This part closes the top of a robot's lower shell and is the floor of the slot that its safety scanners look through, so it must lie level with the shell's edge. The shell is 756 x 926 mm inside with 83 mm corners. A rim 1.5 mm below its edge has 18 M4 threads, 12 mm in from the 760 x 930 outside: four along each end and five along each side, at 185 mm pitch. A neck, 608 x 654 with 32 mm corners, passes through the middle. Scanners 80 mm square stand at (298, -383) and (-298, 383), turned 45° to face the corners, and must lift out with their mounts. From each scanner's centre the mount's ears reach 54.5 mm sideways, set 10 outward, and 54.5 inward; sockets reach 50 inward, 8 to 36 mm to one side. Yearly number: 200.

With the rim 1.5 mm down, 1.5 mm sheet lies flush. DC01 matches the shell and takes the same powder coat, and laser cutting makes the whole outline in one pass with no bends.

The edge stays 0.5 mm inside the shell, and the neck's opening is 1 mm larger all round, so the coat doesn't make it bind.

Each scanner's opening is an 86 mm square, 3 mm clear on every side, with two additions. A cross slot, 18 x 114 mm, passes the side ears and lets a key reach their levelling screws. A notch on the inner side passes the third ear and the sockets. A scanner can therefore be changed without taking off the cover.

The weak place is the strip between each scanner's opening and the neck's corner, about 5 mm wide. It carries nothing in use, but the sheet has to be handled with care until it is screwed down through its eighteen 4.5 mm holes.

The model, in OpenSCAD:

```openscad
// Slot cover.

$fn = 192;

BODY_W = 760;
BODY_L = 930;
CORNER = 85;
LOWER_T = 2;
SHEET_T = 1.5;
COVER_PITCH = 185;
COVER_EDGE = 12;
COVER_GAP = 0.5;
NECK_W = 608;
NECK_L = 654;
NECK_R = 32;
SCANNER_X = 298;
SCANNER_Y = 383;
SCANNER_OPENING = 86;
MOUNT_EAR = 13;
SCANNER_PORTS = [-30, -14];
LEVEL_X = 10;
LEVEL_Y = 48;
CLEAR_4 = 4.5;
SCANNER_PLACES = [[SCANNER_X, -SCANNER_Y, -45], [-SCANNER_X, SCANNER_Y, 135]];  // x, y, angle
COVER_HOLES = concat(
    [for (side = [-1, 1], k = [-1.5, -0.5, 0.5, 1.5]) [k * COVER_PITCH, side * (BODY_L / 2 - COVER_EDGE)]],
    [for (side = [-1, 1], k = [-2:2]) [side * (BODY_W / 2 - COVER_EDGE), k * COVER_PITCH]]
);

module rounded_rectangle(w, l, r) {
    offset(r = r)
        square([w - 2 * r, l - 2 * r], center = true);
}

// The body's outline, set in by so much.
module plan(inset = 0) {
    rounded_rectangle(BODY_W - 2 * inset, BODY_L - 2 * inset, CORNER - inset);
}

// A scanner lifts out through it on its mount, and a key reaches the levelling screws.
module scanner_opening() {
    rounded_rectangle(SCANNER_OPENING, SCANNER_OPENING, 4);
    translate([LEVEL_X, 0])
        rounded_rectangle(MOUNT_EAR + 5, 2 * LEVEL_Y + MOUNT_EAR + 5, 3);
    translate([-SCANNER_OPENING / 2, SCANNER_PORTS[1]])
        rounded_rectangle(28, 48, 3);
}

module cover() {
    linear_extrude(height = SHEET_T)
        difference() {
            plan(LOWER_T + COVER_GAP);
            rounded_rectangle(NECK_W + 2, NECK_L + 2, NECK_R + 1);
            for (place = SCANNER_PLACES)
                translate([place[0], place[1]])
                    rotate(place[2])
                        scanner_opening();
            for (p = COVER_HOLES)
                translate(p)
                    circle(d = CLEAR_4);
        }
}

cover();
```
